- Job: support the foot of the neck tube that carries a robot's head, high in its tapered body.
- Datum: deck top at the body's middle; x to the right, y to the back.
- Posts at the four corners: inner faces at y = ±107.3, leaning inward by 8.5° as they rise. Each has a 5.5 mm hole 16 mm below datum, at x = ±93.9. Their side legs leave 216 mm between them.
- Neck: a tube, 40 mm outside and 34 mm inside, standing on the deck at (0, -35). The head's leads rise through it, by a 25 mm snap bushing with a 29 mm rim.
- Tube clamp: sits on the deck, with M5 threads at (-26, -55) and (-26, -15).
- Upper tube clamp: fixed to the frame's top deck, it holds the tube from 175 to 195 mm above datum. The two clamps take the head's tipping between them, as level forces.
- Two aerial leads pass at (0, 50), by the same kind of bushing.
- Loads: 45 N down, and 150 N level when a guest pushes the head.
- 40 a year, indoors.

The push arrives in the plane of the deck, where even thin sheet is stiff, and the weight is only 45 N. So 2 mm 5052-H32 is enough, laser-cut with its four edges folded down.

The front and back flanges fold by 81.5° and not 90°, so that they meet the leaning posts flat. They reach 25 mm down, which leaves room for one M5 clinch nut at each post. The nuts make the joint possible from outside, with no spanner in the narrow body. The side lips are 18 mm deep and stiffen the floor. Over them the deck is 210 mm wide, which leaves about 3 mm to each post.

A 25 mm hole lies on the neck's axis. Its bushing fits inside the tube, so the tube's wall stands on solid sheet while the leads pass through its middle. A second 25 mm hole serves the aerial. Two 5.5 mm holes take the clamp's screws from below.

The model, in CadQuery:

```python
"""Neck deck."""

import math
import cadquery as cq

SHELL_W, SHELL_D = 450, 500  # at the hem
TOP_W, TOP_D = 170, 180
SHELL_Z, TOP_Z = 70, 1145
SIDE_LEAN = math.degrees(math.atan((SHELL_W - TOP_W) / 2 / (TOP_Z - SHELL_Z)))
FRONT_LEAN = math.degrees(math.atan((SHELL_D - TOP_D) / 2 / (TOP_Z - SHELL_Z)))
SIDE_T, SKIN_T = 2, 1.5  # side panels; front shell and back panel
POT_H = 6
STRIKE_T = 4
AERIAL_AT = (0, 50)
POST_T = 3
POST_IN = SKIN_T + STRIKE_T + POT_H  # the posts stand this far behind the front and the back
POST_BOLT = 19
DECK_T, DECK_IN, DECK_LIP = 2, 12, 18
NECK_DECK_Z = 930  # top face of neck deck
DECK_BOLT = 16  # below the top face
NECK_Y = -35
NECK_RISERS = [(0, NECK_Y), AERIAL_AT]
DECK_WAY = 25
CLAMP_HOLES = [(-26, -20), (-26, 20)]
CLINCH = {4: (5.4, 7.9, 2), 5: (6.4, 8.7, 2)}  # shank, body, height
CLEAR = {3: 3.4, 4: 4.5, 5: 5.5, 6: 6.6, 8: 9}


def sin(degrees):
    return math.sin(math.radians(degrees))


def cos(degrees):
    return math.cos(math.radians(degrees))


def tan(degrees):
    return math.tan(math.radians(degrees))


def corner(z, side_in=0.0, front_in=0.0):
    """The point at height z that lies so far inside the right side and the front."""
    rise = z - SHELL_Z
    return (
        SHELL_W / 2 - rise * tan(SIDE_LEAN) - side_in / cos(SIDE_LEAN),
        -SHELL_D / 2 + rise * tan(FRONT_LEAN) + front_in / cos(FRONT_LEAN),
        z,
    )


def setback(thickness, angle=90, radius=None):
    """From the outside corner of a bend to where the flat ends; the inside radius is one thickness unless given."""
    return ((radius or thickness) + thickness) * tan(abs(angle) / 2)


def on_bend(edge, radius, angle):
    """Point of a downward bend that starts at the plate's edge, as distance from the middle and height."""
    return edge + radius * sin(angle), -2 * DECK_T + radius * cos(angle)


def bend(plane, edge, angle, half):
    """Downward bend along a plate edge, with an inside radius of one thickness."""
    inner, outer = DECK_T, 2 * DECK_T
    return (
        cq.Workplane(plane)
        .moveTo(*on_bend(edge, outer, 0))
        .threePointArc(on_bend(edge, outer, angle / 2), on_bend(edge, outer, angle))
        .lineTo(*on_bend(edge, inner, angle))
        .threePointArc(on_bend(edge, inner, angle / 2), on_bend(edge, inner, 0))
        .close()
        .extrude(half, both=True)
    )


angle = 90 - FRONT_LEAN
edge_x, edge_y, _ = corner(NECK_DECK_Z, DECK_IN, POST_IN + POST_T)
w, d = edge_x, -edge_y - setback(DECK_T, angle)
deep = DECK_BOLT + 9 - setback(DECK_T, angle)

# plate with its top face at z = 0
plate = (
    cq.Workplane("XY", origin=(0, 0, -DECK_T))
    .rect(2 * w, 2 * d)
    .extrude(DECK_T)
)
ways = (
    cq.Workplane("XY", origin=(0, 0, -DECK_T))
    .pushPoints(NECK_RISERS)
    .circle(DECK_WAY / 2)
    .extrude(DECK_T)
)
clamp_holes = (
    cq.Workplane("XY", origin=(0, 0, -DECK_T))
    .pushPoints([(x, y + NECK_Y) for x, y in CLAMP_HOLES])
    .circle(CLEAR[5] / 2)
    .extrude(DECK_T)
)
plate = plate.cut(ways).cut(clamp_holes)

# side lip
lip = (
    cq.Workplane("XY", origin=(w + DECK_T, 0, -DECK_LIP))
    .box(DECK_T, 2 * (d - 2), DECK_LIP - setback(DECK_T), centered=(False, True, False))
)
side = bend("XZ", w, 90, d - 2).union(lip)

# end flange, which lies against the posts
flat_y, flat_z = on_bend(d, DECK_T, angle)
flat = (
    cq.Workplane(cq.Plane((0, flat_y, flat_z), (1, 0, 0), (0, sin(angle), cos(angle))))
    .polyline([(-w, 0), (w, 0), (w + 4, 6), (w + 4, deep), (-w - 4, deep), (-w - 4, 6)])
    .close()
    .extrude(DECK_T)
)
bolt_x, bolt_y, bolt_z = corner(NECK_DECK_Z - DECK_BOLT, SIDE_T + POST_BOLT, POST_IN + POST_T)
bolt_holes = (
    cq.Workplane(
        cq.Plane((0, -bolt_y, bolt_z - NECK_DECK_Z), (1, 0, 0), (0, -cos(FRONT_LEAN), -sin(FRONT_LEAN)))
    )
    .pushPoints([(bolt_x, 0), (-bolt_x, 0)])
    .circle(CLINCH[5][0] / 2)
    .extrude(DECK_T)
)
end = bend("YZ", d, angle, w).union(flat.cut(bolt_holes))

tray = plate
for flange in (side, end):
    tray = tray.union(flange).union(flange.rotate((0, 0, 0), (0, 0, 1), 180))

result = tray
```
